A satellite antenna must sit level on top of a mast that leans 15° forward. The datum is the centre of the mast's upper end; 50 are needed a year.

- Mast: round tube, 16 mm outside, 14 mm bore. An M3 x 25 bolt with a lock nut crosses it 9 mm below its end, square to the plane of the lean.
- A radio case clamps the mast from 21 mm below its end downward.
- Antenna: a 62 mm puck, 36 g. The centre of its flat underside lies 1.5 mm forward of the datum and 7.9 mm above it. Two M3 inserts, 6 mm deep, sit 30 mm apart across the lean.
- The antenna's 3 mm lead leaves the middle of its underside and goes down the mast.
- A 30 N knock on the puck from any side.
- Outdoors, dry; it must not disturb the compass in the puck.

The awkward part is the angle: a level seat on a leaning socket, with a lead passing through. At 50 a year, printing it in PA12 powder makes that one piece without tooling, and nylon leaves the compass alone. The fasteners as specified do not: the two antenna screws, which end inside the puck, the cross bolt and its lock nut are blackened steel, which is magnetic. All four must be changed to A4 stainless steel, in the same sizes, before the mast is put together.

A sleeve 22 mm across reaches 17 mm down the mast, short of the radio case. Its bore is 16.4 mm, 0.4 over the tube to allow for the print, which leaves a 2.8 mm wall. The tube's end stops on a shoulder, and a 10 mm hole carries on through it for the lead.

Two spot faces, 20 mm apart, seat the cross bolt's head and nut, so the 25 mm bolt has 5 mm left for its nut. On top, a level disc 38 mm across and 3 mm thick carries the puck. M3 x 8 screws from below then reach 5 mm into the 6 mm inserts. Six flutes run along the sleeve and leave 1.85 mm of wall beneath them.

The model, in FreeCAD:

```python
"""Antenna holder, as it stands on the aircraft: x is forward, z is up.

The origin is the aircraft's; the centre of the mast's upper end lies at (192.5, 0, 252.1).
"""

import math
import FreeCAD as App
import Part
from FreeCAD import Vector

M3_CLEAR = 3.4
PRINT_PLAY = 0.4  # 0.2 for the print and 0.2 for a raw tube
MAST_D = 16
MAST_L = 172
MAST_LEAN = 15
MAST_AT = (148, 86)
MAST_BOLTS = (13, 163)
SLEEVE_D, SLEEVE_FLAT, HOLDER_SOCKET, HOLDER_D, HOLDER_T = 22, 20, 17, 38, 3
FLUTES, FLUTE_D = (-30, 0, 30, 150, 180, 210), 2.5
ANTENNA_AT = (194, 260)
ANTENNA_SCREWS = 30
LEFT = Vector(0, 1, 0)
RIGHT = Vector(0, -1, 0)
MAST = App.Placement(Vector(MAST_AT[0], 0, MAST_AT[1]), App.Rotation(Vector(0, 1, 0), MAST_LEAN))


def ring(radius, angles):
    return [(radius * math.cos(math.radians(a)), radius * math.sin(math.radians(a))) for a in angles]


def sleeve_cuts(bolt):
    """What a sleeve on the mast loses: the bolt's hole, and flats for its head and nut."""
    hole = Part.makeCylinder(M3_CLEAR / 2, 2 * SLEEVE_D, Vector(0, -SLEEVE_D, bolt), LEFT)
    flats = [Part.makeCylinder(5, 3, Vector(0, 0, bolt) + way * (SLEEVE_FLAT / 2), way) for way in (LEFT, RIGHT)]
    return [hole] + flats


x, z = ANTENNA_AT
socket = MAST_L - HOLDER_SOCKET

sleeve = Part.makeCylinder(SLEEVE_D / 2, 2 * HOLDER_SOCKET, Vector(0, 0, socket))
sleeve = sleeve.cut([
    Part.makeCylinder(FLUTE_D / 2, HOLDER_SOCKET - 3, Vector(u, v, socket))
    for u, v in ring(SLEEVE_D / 2 + 0.3, FLUTES)
])
sleeve = sleeve.transformed(MAST.toMatrix())
sleeve = sleeve.cut(Part.makeBox(60, 60, 20, Vector(x - 30, -30, z - 1)))

plate = Part.makeCylinder(HOLDER_D / 2, HOLDER_T, Vector(x, 0, z - HOLDER_T))
holder = sleeve.fuse(plate).removeSplitter()
holder = holder.cut([
    Part.makeCylinder(M3_CLEAR / 2, HOLDER_T, Vector(x, y, z - HOLDER_T))
    for y in (-ANTENNA_SCREWS / 2, ANTENNA_SCREWS / 2)
])

mast_cuts = [
    Part.makeCylinder((MAST_D + PRINT_PLAY) / 2, MAST_L),
    Part.makeCylinder(MAST_D / 2 - 3, MAST_L + HOLDER_SOCKET),
] + sleeve_cuts(MAST_BOLTS[1])
for tool in mast_cuts:
    holder = holder.cut(tool.transformed(MAST.toMatrix()))

result = holder.removeSplitter()
Part.show(result)
```
